- Purpose: carries shield current from a metal front panel to the nose of a module cage, on all four sides.
- Nose (mm): nickel silver sheet, 14.5 wide, 9.45 high outside, corners R0.5. Its inside must stay smooth.
- Panel edge: 3.3 to 3.9 behind the nose's front edge.
- Gap from nose to panel cutout: 0.375 ±0.05 at each side, 0.45 ±0.2 at the roof, 0.50 ±0.1 at the floor.
- A latch tongue, 5.0 wide, lies on the floor's centre line. When released it swings outward, 1.6 beyond the floor at its tip and 0.4 at 3.1 behind the front edge.
- The panel comes over the nose from the front and may be taken off again.
- −40 to +85 °C, dry indoor air.
- 500,000 a year.

With only 0.375 beside the nose, the contact has to be very thin: bending strain grows with thickness. I take nickel silver spring strip of 0.05, the same metal as the nose, so it welds bare.

A flat band, 1.7 wide, wraps the nose and takes laser spots that leave the inside smooth. Its joint is a 0.2 gap on the roof. Behind it, arched fingers rise toward the rear, so the panel rides up on them, and they are tied at their tips so that nothing snags.

At the panel the crests stand 0.76 off the floor, 0.71 off the roof and 0.56 off the sides. At the widest gaps they still overlap the panel's edge by 0.16, 0.06 and 0.13. The sides are flattest because they have the least room to give.

On the floor, a wide bridge joins two narrow fingers. Ahead of it the band is cut away for a width of 7.2, to 3.1 behind the nose's front edge, which lets the latch swing. A progressive die cuts and arches the strip, then folds it round a mandrel.

The part in CadQuery (millimetres):

```python
"""EMI collar. It lies floor up: x = 0 is the nose's front edge, and z = 0 is the outside of the nose's roof."""

import cadquery as cq

T = 0.25
BEND_R = 0.25
PORT_W = 14.0
PORT_H = 8.95
HALF, HEIGHT, CORNER = PORT_W / 2 + T, PORT_H + 2 * T, BEND_R + T
COLLAR_T, COLLAR_R, COLLAR_PLAY = 0.05, 0.3, 0.01
BAND_X, BAND_W = 1.0, 1.7
ARCH_X = (1.95, 3.3, 4.8, 5.8)  # root, two crests, tip; the panel bears at the first crest
FLOOR_ARCH = (0, 0.7, 0.8, 0.45)
WALL_ARCH = (0, 0.5, 0.8, 0.45)
ROOF_ARCH = (0, 0.65, 0.8, 0.45)  # it presses on the cutout's edge, 0.45 +-0.2 off the nose's roof
FINGER_SLIT, FINGER_SLIT_L = 0.4, 2.6  # the slits stop short of the outer bends
SIDE_FINGERS_W, SIDE_FINGER_PITCH = 7.8, 2.65
WIDE_FINGERS_W, FLOOR_SLIT_PITCH = 13.0, 10.1
LATCH_GAP_W, LATCH_GAP_X = 7.2, 3.1
ROOF_FINGER_PITCH, COLLAR_GAP = 2.2, 0.2


def strip(points, width, t, r):
    """Sheet that is bent along a middle line in XZ, flat at its start; half of its width lies on each side."""
    points = [cq.Vector(*p) for p in points]
    profile = cq.Workplane("XZ").moveTo(points[0].x, points[0].y - t / 2)
    # Out along one side of the sheet, back along the other
    for path in (points, points[::-1]):
        lefts = [cq.Vector(a.y - b.y, b.x - a.x).normalized() for a, b in zip(path, path[1:])]
        start, end = path[0] + lefts[0] * (t / 2), path[-1] + lefts[-1] * (t / 2)
        profile = profile.lineTo(start.x, start.y)
        for corner, a, b in zip(path[1:], lefts, lefts[1:]):
            way = 1 if a.cross(b).z > 0 else -1
            centre = corner + (a + b) * (way * (r + t / 2) / (1 + a.dot(b)))
            reach = t / 2 - way * (r + t / 2)
            p0, p1, p2 = [(centre + n * reach).toTuple()[:2] for n in (a, (a + b).normalized(), b)]
            profile = profile.lineTo(*p0).threePointArc(p1, p2)
        profile = profile.lineTo(end.x, end.y)
    return profile.close().extrude(width / 2, both=True)


def fingers(width, pitch, lifts):
    """Arched fingers that are tied at their tips; z = 0 is the middle of the band's sheet."""
    row = strip([(BAND_X + BAND_W / 2, 0), *zip(ARCH_X, lifts)], width, COLLAR_T, COLLAR_R)
    root, crest, back, _ = (cq.Vector(x, 0, lift) for x, lift in zip(ARCH_X, lifts))
    along = back - root
    slits = (
        cq.Workplane(cq.Plane(crest, along, along.cross(cq.Vector(0, 1, 0))))
        .rarray(1, pitch, 1, 2)
        .slot2D(FINGER_SLIT_L, FINGER_SLIT)
        .extrude(1, both=True)
    )
    return row.cut(slits)


off = COLLAR_PLAY + COLLAR_T / 2
y, low, high = HALF + off, -off, HEIGHT + off
roof_w = (WIDE_FINGERS_W - COLLAR_GAP) / 2
sides = [cq.Plane((0, side * y, HEIGHT / 2), (1, 0, 0), (0, side, 0)) for side in (-1, 1)]
roofs = [cq.Plane((0, side * (roof_w + COLLAR_GAP) / 2, low), (1, 0, 0), (0, 0, -1)) for side in (-1, 1)]
rows = [(cq.Plane((0, 0, high), (1, 0, 0), (0, 0, 1)), WIDE_FINGERS_W, FLOOR_SLIT_PITCH, FLOOR_ARCH)]
rows += [(plane, SIDE_FINGERS_W, SIDE_FINGER_PITCH, WALL_ARCH) for plane in sides]
rows += [(plane, roof_w, ROOF_FINGER_PITCH, ROOF_ARCH) for plane in roofs]

# Band, closed on the roof
outer, inner = [
    cq.Workplane(origin=(BAND_X, 0, HEIGHT / 2))
    .box(BAND_W, 2 * (HALF + grow), HEIGHT + 2 * grow)
    .edges("|X")
    .fillet(CORNER + grow)
    for grow in (COLLAR_PLAY + COLLAR_T, COLLAR_PLAY)
]
gap = cq.Workplane(origin=(BAND_X, 0, low)).box(2 * BAND_W, COLLAR_GAP, 2 * COLLAR_T)
collar = outer.cut(inner).cut(gap)

# Fingers on all four sides
for plane, width, pitch, lifts in rows:
    collar = collar.union(fingers(width, pitch, lifts).val().moved(cq.Location(plane)))

# Room for the latch's lip
collar = collar.cut(cq.Workplane(origin=(0, 0, high)).box(2 * LATCH_GAP_X, LATCH_GAP_W, 2))

result = collar
```
